Heights are from the pipe axis, on the upright stem axis.
- Job: the pressure shell and fixed seat of a one-inch globe valve, carried by its pipes.
- Pipes: G1 female each end, in line, 15 mm or more of full thread, at most 120 mm over the ends; R1 pipe made up to 100 N m.
- Disc: a cone at 30° to the axis, 19.6 mm across at its underside, growing to 22.8 mm. Underside at 7.15 mm when shut; rises 10.5 mm.
- Bonnet: M30 x 1.5 male thread from 26 to 32.9 mm; a 34.9 mm step presses a gasket 30.1 x 34.9 x 1.5 mm, whose underside is at 33.7 mm. Flange 40 mm, underside at 36.3 mm.
- Loads: 16 bar, tested at 24; 3.3 kN down on the seat; bonnet tightened to 40 N m.
- Flow area 250 mm² or more; flow direction shown.
- Salty water to 90 °C.
- 20,000 a year.

The water must turn up through a level seat and down again, and no drill can make that passage. The body is therefore investment cast in 316 round a soluble core, with walls of 2.5 to 2.8 mm.

The neck's floor is the partition. Its 20 mm port gives 314 mm², and a 30.9 mm chamber leaves about 340 mm² round the disc. The seat is a cone 1 mm deep on a land raised 1 mm, so the chamber's floor can stay as cast. At 3.3 kN it carries about 88 MPa (37 mm² projected), enough to bed metal on metal.

Seat, neck thread and gasket recess are turned in one clamping, so that the disc meets the seat squarely. The recess is 35 mm across and 2.3 mm deep and shuts in the gasket's rim.

The ends are hexagons of 38 mm for a spanner, with 2.38 mm of wall over the pipe thread at the flats. Each has 16.8 mm of thread with a run-out behind it. An arrow stands 0.6 mm proud of the neck.

CAD program (FreeCAD, mm):

```python
"""Body."""

import FreeCAD as App
import Part
from FreeCAD import Vector
from math import cos, radians, tan

EDGE = 0.4  # broken edges
LENGTH = 109
END_AF, END_D, END_LONG = 38, 41, 17.5
END_FACE_D, END_CHAMFER = 37.8, 1  # the face takes a sealing ring 33 x 39 to DIN 7603
END_CONE, END_CONE_D = 6, 24  # the taper behind each hexagon
PIPE_D = 33.249
PIPE_CORE = 30.3
PIPE_THREAD, PIPE_LEAD = 16.8, 0.2  # for an R1 pipe end to ISO 7-1, or an 18 mm G1 stud on its 2 mm ring
SOCKET_DEPTH, SOCKET_CONE, THROAT_D = 18.5, 3.5, 19
INLET_WIDE, OUTLET_WIDE = 26, 28.5
WALL, OUTLET_WALL, CHAMBER_CORNER = 2.8, 2.5, 1.5  # both waterways keep the area of the port
INLET = [((-38, -13.5), (-38, 13.5)), ((-33, -13.5), (-33, 13.5)), ((-26, -15.5), (-27, 12.5)),
         ((-18, -19.5), (-22, 11.5)), ((-8, -21.5), (-17.5, 10.5)), ((3, -19.5), (-14.5, 10)),
         ((11, -11), (-13, 10.5)), ((13, 0), (-12.5, 12)), ((13.5, 14), (-13, 14))]
OUTLET = [((39, -13.5), (39, 13.5)), ((31, -13), (35.5, 14)), ((23.5, -9.5), (32, 15.5)),
          ((17, -3), (28, 19)), ((10.5, 5), (22, 25)), ((3, 13), (14.5, 32))]
OUTLET_BLEND, INLET_BLEND, END_BLEND = 3, 2, 3
NECK_D, NECK_BOTTOM, NECK_ROUND, NECK_TOP = 36.5, 3.5, 4, 36
FLANGE_D, COLLAR_HIGH, COLLAR_ROUND = 40, 5.5, 1.2
WEB, WEB_ROUND, WEB_BLEND = 3, 0.6, 1
UPPER_WEB, UPPER_HOLE, UPPER_HOLE_D = [(-35, 9.5), (-15, 24), (-15, 0)], (-21.3, 14.4), 5
LOWER_WEB, LOWER_HOLE, LOWER_HOLE_D = [(1, -17.5), (34, -10.5), (16, 8), (1, 8)], (17, -8.3), 6.5
RELIEF = 0.6  # of the flow arrow and the marking pad
PAD_WIDE, PAD_HIGH, PAD_CORNER, PAD_Z = 18, 10.5, 1, 12
ARROW_LONG, ARROW_SHAFT, ARROW_HEAD, ARROW_Z = 15, 2.2, (4.5, 4), 20.3
PORT_D, PORT_LEAD, SEAT_Z, SEAT_DEEP, SEAT_ANGLE = 20, 1, 8.5, 1, 30
SEAT_LAND_D, SEAT_RAISED = 25, 1
SPIGOT_D = 30
SPIGOT_END, NECK_THREAD_END, MOUTH_D, MOUTH_DEEP = 26, 23.5, 30.2, 1  # the plain mouth clears the spigot's run-out
RECESS_D = 35
RECESS_DEEP = 2.3
HALF = LENGTH / 2
SEAT_SLOPE = tan(radians(SEAT_ANGLE))
X_AXIS, Z_AXIS = Vector(1, 0, 0), Vector(0, 0, 1)


def sheet(profile, y=0.0, z=0.0):
    """A flat face across Y from points (x, height)."""
    return Part.Face(Part.makePolygon([Vector(px, y, z + pz) for px, pz in profile + profile[:1]]))


def turned(profile, axis=Z_AXIS):
    """A solid of revolution from points (radius, height) about Z, or (x, radius) about X."""
    return sheet(profile).revolve(Vector(0, 0, 0), axis, 360)


def clean(shape):
    """The shape with its split faces and edges merged."""
    unify = Part.ShapeUpgrade.UnifySameDomain(shape, True, True, True)
    unify.build()
    return unify.shape()


def foot_rounded(shape, radius):
    """The shape with the edge of its lowest face rounded."""
    foot = min(shape.Faces, key=lambda face: face.CenterOfMass.z)
    return shape.makeFillet(radius, foot.Edges)


def duct(sections, wide, wall=0.0):
    """One bent passage; with a wall, the waterway inside it."""
    wires = []
    for (x0, z0), (x1, z1) in sections:
        low, high = Vector(x0, 0, z0), Vector(x1, 0, z1)
        across = high - low
        middle = (low + high) * 0.5
        tall = across * (0.5 - wall / across.Length)
        side = Vector(0, wide / 2 - wall, 0)
        if tall.Length > side.Length:
            ellipse = Part.Ellipse(middle + tall, middle + side, middle)
        else:
            ellipse = Part.Ellipse(middle + side, middle - tall, middle)
        wires.append(Part.Wire([ellipse.toShape()]))
    return Part.makeLoft(wires, True, False, False, 8)


def neck():
    cylinder = Part.makeCylinder(NECK_D / 2, NECK_TOP - NECK_BOTTOM, Vector(0, 0, NECK_BOTTOM))
    # the cylinder's seam goes to the side, clear of the ducts
    return foot_rounded(cylinder.rotated(Vector(0, 0, 0), Z_AXIS, 90), NECK_ROUND)


def pipe_end():
    """The hexagon end on the +X side, solid, with its corners turned off."""
    r, back = END_D / 2, HALF - END_LONG
    end = turned([(HALF, 0), (HALF, END_FACE_D / 2), (HALF - END_CHAMFER, r), (back, r),
                  (back - END_CONE, END_CONE_D / 2), (back - END_CONE, 0)], X_AXIS)
    flat = END_AF / 2
    corner = flat / cos(radians(30))
    points = [(flat, -corner / 2), (flat, corner / 2), (0, corner),
              (-flat, corner / 2), (-flat, -corner / 2), (0, -corner)]
    outline = Part.makePolygon([Vector(0, y, z) for y, z in points + points[:1]])
    hexagon = Part.Face(outline).extrude(Vector(LENGTH, 0, 0))
    return clean(end.common(hexagon))


def collar():
    return foot_rounded(
        Part.makeCylinder(FLANGE_D / 2, COLLAR_HIGH, Vector(0, 0, NECK_TOP - COLLAR_HIGH)), COLLAR_ROUND)


def web(outline):
    """A flat web across Y, with the edges of its two sides rounded."""
    plate = sheet(outline, y=-WEB / 2).extrude(Vector(0, WEB, 0))
    return plate.makeFillet(WEB_ROUND, [edge for edge in plate.Edges if edge.BoundBox.YLength < 1e-3])


def blended(body, part, radius):
    """The body with a part joined on, and the seam between them rounded."""
    old = Part.makeCompound(body.Edges + part.Edges)

    def on_seam(edge):
        point = edge.valueAt(edge.getParameterByLength(0.4 * edge.Length))
        return Part.Vertex(point).distToShape(old)[0] > 1e-3

    joined = clean(body.fuse(part))
    return clean(joined.makeFillet(radius, [edge for edge in joined.Edges if on_seam(edge)]))


def body_outside():
    """The body's outer form, solid."""
    body = neck()
    for sections, wide, blend in ((OUTLET, OUTLET_WIDE, OUTLET_BLEND), (INLET, INLET_WIDE, INLET_BLEND)):
        body = blended(body, duct(sections, wide), blend)
    for side in (0, 180):
        body = blended(body, pipe_end().rotated(Vector(0, 0, 0), Z_AXIS, side), END_BLEND)
    for outline, hole, hole_d in ((UPPER_WEB, UPPER_HOLE, UPPER_HOLE_D), (LOWER_WEB, LOWER_HOLE, LOWER_HOLE_D)):
        body = blended(body, web(outline), WEB_BLEND)
        x, z = hole
        body = clean(body.cut(Part.makeCylinder(hole_d / 2, 2 * WEB, Vector(x, -WEB, z), Vector(0, 1, 0))))
    for part in (collar(), raised(flow_arrow()), raised(marking_pad())):
        body = clean(body.fuse(part))
    return body


def raised(prism):
    """A shape that stands in low relief on the front of the neck."""
    relief = clean(prism.common(Part.makeCylinder(NECK_D / 2 + RELIEF, NECK_TOP)))
    front = min(relief.Faces, key=lambda face: face.CenterOfMass.y)
    return relief.makeChamfer(EDGE, front.Edges)


def flow_arrow():
    tip, (head_long, head_wide) = ARROW_LONG / 2, ARROW_HEAD
    neck_x = tip - head_long
    arrow = sheet([(tip, 0), (neck_x, head_wide / 2), (neck_x, ARROW_SHAFT / 2), (-tip, ARROW_SHAFT / 2),
                   (-tip, -ARROW_SHAFT / 2), (neck_x, -ARROW_SHAFT / 2), (neck_x, -head_wide / 2)], z=ARROW_Z)
    return arrow.extrude(Vector(0, -NECK_D, 0))


def marking_pad():
    pad = Part.makeBox(PAD_WIDE, NECK_D, PAD_HIGH, Vector(-PAD_WIDE / 2, -NECK_D, PAD_Z - PAD_HIGH / 2))
    return pad.makeFillet(PAD_CORNER, [edge for edge in pad.Edges if edge.BoundBox.YLength > 1e-3])


def waterways():
    """Inlet and outlet as cast: the neck's floor parts them, and carries the seat's land."""
    r, floor = NECK_D / 2 - WALL, SEAT_Z - SEAT_RAISED
    inlet = duct(INLET, INLET_WIDE, WALL).cut(neck())
    above = Part.makeBox(LENGTH, LENGTH, LENGTH, Vector(-HALF, -HALF, SPIGOT_END))
    chamber = turned([(0, floor), (r - CHAMBER_CORNER, floor), (r, floor + CHAMBER_CORNER), (r, SPIGOT_END - CHAMBER_CORNER),
                      (r - CHAMBER_CORNER, SPIGOT_END), (0, SPIGOT_END)])
    outlet = (
        duct(OUTLET, OUTLET_WIDE, OUTLET_WALL)
        .cut(above)
        .fuse(chamber)
        .cut(Part.makeCylinder(SEAT_LAND_D / 2, SEAT_Z))
    )
    return clean(inlet), clean(outlet)


def pipe_socket():
    lead, floor = PIPE_D / 2 + PIPE_LEAD, HALF - SOCKET_DEPTH
    return turned([(HALF, 0), (HALF, lead), (HALF - PIPE_LEAD, PIPE_D / 2), (HALF - PIPE_THREAD, PIPE_D / 2),
                   (HALF - PIPE_THREAD, PIPE_CORE / 2), (floor, PIPE_CORE / 2),
                   (floor - SOCKET_CONE, THROAT_D / 2), (floor - SOCKET_CONE, 0)], X_AXIS)


def mouth():
    """The neck's bore, its plain mouth and the recess at the top."""
    recess = NECK_TOP - RECESS_DEEP
    plain = recess - MOUTH_DEEP
    return turned([(0, NECK_THREAD_END), (SPIGOT_D / 2, NECK_THREAD_END), (SPIGOT_D / 2, plain), (MOUTH_D / 2, plain),
                   (MOUTH_D / 2, recess), (RECESS_D / 2, recess), (RECESS_D / 2, NECK_TOP), (0, NECK_TOP)])


port = PORT_D / 2
body = body_outside()
for waterway in waterways():
    body = clean(body.cut(waterway))
for side in (0, 180):
    body = clean(body.cut(pipe_socket().rotated(Vector(0, 0, 0), Z_AXIS, side)))
body = clean(body.cut(
    turned([(0, NECK_BOTTOM - PORT_LEAD), (port - PORT_LEAD, NECK_BOTTOM - PORT_LEAD), (port, NECK_BOTTOM), (port, SEAT_Z - SEAT_DEEP),
            (port + SEAT_DEEP * SEAT_SLOPE, SEAT_Z), (0, SEAT_Z)])
))
body = clean(body.cut(mouth()))
top = max(body.Faces, key=lambda face: face.CenterOfMass.z)
body = body.makeChamfer(EDGE, [min(top.Edges, key=lambda edge: edge.Length)])

result = body
Part.show(result)
```
